A small target on each gripper jaw trips a fixed inductive switch near the end of the stroke. Datum: middle of the target's outer face, level with its screws; X outward, Z towards the switch.

- Pocket in the jaw: 21 wide, floor at z -4.2, open upwards; jaw's back at z 5.8.
- Two M3 screws along X, at y 6.5 and y 0. The first shifts the target, the second locks it.
- Holder of those screws: top at z 4.0, starting 1.5 mm from the outer face in the jaw-closed setting. The switch's axis then lies 1 mm beyond that face, and the switch partly over the holder.
- Housing above: slot 8 wide, centred, with its floor at z 8.0.
- Switch: M8, flush, rated 1.5 mm, its face at z 8.5 on a thin aluminium ledge with a 7.2 mm hole.
- Needed: 2,000 a year. Oil and dust.

The switch wants steel close to its face, and the screws want threads, so the part is milled from free-cutting steel, tapped and blackened.

The body is 8 mm long and 20.9 wide, an easy fit in the pocket, and 10 mm high. It slides on the pocket's floor, and so the floor sets the height of the target.

In the jaw-closed setting the switch lies partly over the holder. I therefore put the target on an arm that reaches 8 mm outward. The arm is 1.6 mm thick and passes 0.2 mm over the holder; 3.5 mm radii blend it into the body. On it stands a foot 6 mm wide and 1.9 high. It runs 0.3 mm clear of the slot's floor and 0.8 mm from the switch, well inside the rated 1.5.

Both M3 threads run the full 8 mm.

The model, in build123d:

```python
"""Switching cam. The origin lies in the middle of the outer face, level with the screws. The foot runs in the housing's cam slot, on an arm that passes over the holder."""

import math
from build123d import *

LEAD_IN = 0.5
FLOOR_Z = 35.5
FLOOR_PLAY = 0.2
JAW_H = FLOOR_Z - FLOOR_PLAY
CAM_POCKET_DEPTH = 10
CAM_L, CAM_W, CAM_R = 8, 20.9, 1
CAM_H = CAM_POCKET_DEPTH  # the cam slides on the pocket's floor, which sets its foot's gap to the switch
FOOT_W, FOOT_H, FOOT_L, ARM_T, ARM_BLEND = 6, 1.9, 8, 1.6, 3.5
ADJUST_Y = 6.5
CLAMP_Y = 0
CAM_SCREW_Z = 29.5
ON_BASE = (Align.CENTER, Align.CENTER, Align.MIN)


def hole(at, along, d, depth, lead_in=0.0, point=None):
    """Cuts a hole from its mouth, with a 45 degree lead-in, and a flat floor or a drill's point of this angle."""
    mouth = Plane(at, z_dir=along)
    with Locations(mouth):
        Cylinder(d / 2, depth, align=ON_BASE, mode=Mode.SUBTRACT)
        if lead_in:
            Cone(d / 2 + lead_in, d / 2, lead_in, align=ON_BASE, mode=Mode.SUBTRACT)
    if point:
        with Locations(mouth.offset(depth)):
            Cone(d / 2, 0, d / 2 / math.tan(math.radians(point / 2)), align=ON_BASE, mode=Mode.SUBTRACT)


top = JAW_H - CAM_SCREW_Z
with BuildPart() as part:
    with BuildSketch(Plane.XY.offset(top)):
        RectangleRounded(CAM_L, CAM_W, CAM_R, align=(Align.MAX, Align.CENTER))
    extrude(amount=-CAM_H)
    chamfer(part.edges().group_by(Axis.Z)[0], LEAD_IN)
    with BuildSketch(Plane.XY.offset(top)) as arm:
        RectangleRounded(CAM_L, CAM_W, CAM_R, align=(Align.MAX, Align.CENTER))
        Rectangle(FOOT_L, FOOT_W, align=(Align.MIN, Align.CENTER))
        fillet(arm.vertices().sort_by_distance((0, 0))[:2], ARM_BLEND)
    extrude(amount=-ARM_T)
    with Locations((0, 0, top)):
        Box(FOOT_L, FOOT_W, FOOT_H, align=(Align.MIN, Align.CENTER, Align.MIN))
    for y in (ADJUST_Y, CLAMP_Y):
        hole((0, y, 0), (-1, 0, 0), 3, CAM_L)

result = part.part
```
